Both wings of a 21 kg drone slide onto one straight member that crosses the body and carries all their bending.

- It runs in sleeves of 25.1 mm bore. Measured from the centreline, the body's sleeve reaches 279 mm each way, and each wing's sleeve runs from 282.5 to 442.5 mm.
- Soft foam pads close the outer ends at 442.5 mm and need 2.5 mm each.
- Worst bending, in a 5 g turn: 100 N·m at the gap between the sleeves.
- It must slide out by hand for transport, and must not scrape the sleeves going in.
- Keep it light.
- One per aircraft, 30 a year.

Bending alone sets this part, so the metal belongs at the outside: a drawn tube, 25 mm across with a 1.5 mm wall. Its section modulus is 614 mm³, and 100 N·m gives 163 MPa. 7075-T6 yields near 500 MPa, a margin of three. 6061-T6 would leave about 1.7, little for a part that holds both wings on.

The tube weighs 0.27 kg; a solid bar of the same size would weigh 1.2 kg. It is stock tube cut to 880 mm, which leaves 2.5 mm at each end for the foam pads. They let it float instead of driving its ends into the wings.

The outer edges are chamfered 0.8 mm, so they find the sleeves and don't scrape them. There are no cross holes: the wings are locked elsewhere, and a hole would weaken the tube where it works hardest.

The model, in CadQuery:

```python
"""Wing joiner, along Z from one end. The aircraft's centreline is at z = 440."""

import cadquery as cq

JOINER_D = 25
JOINER_WALL = 1.5
JOINER_HALF = 440
JOINER_EDGE = 0.8

bore = JOINER_D - 2 * JOINER_WALL
length = 2 * JOINER_HALF

result = (
    cq.Workplane("XY")
    .circle(JOINER_D / 2)
    .extrude(length)
    .edges("%CIRCLE")
    .chamfer(JOINER_EDGE)
    .faces(">Z")
    .workplane()
    .hole(bore)
)
```
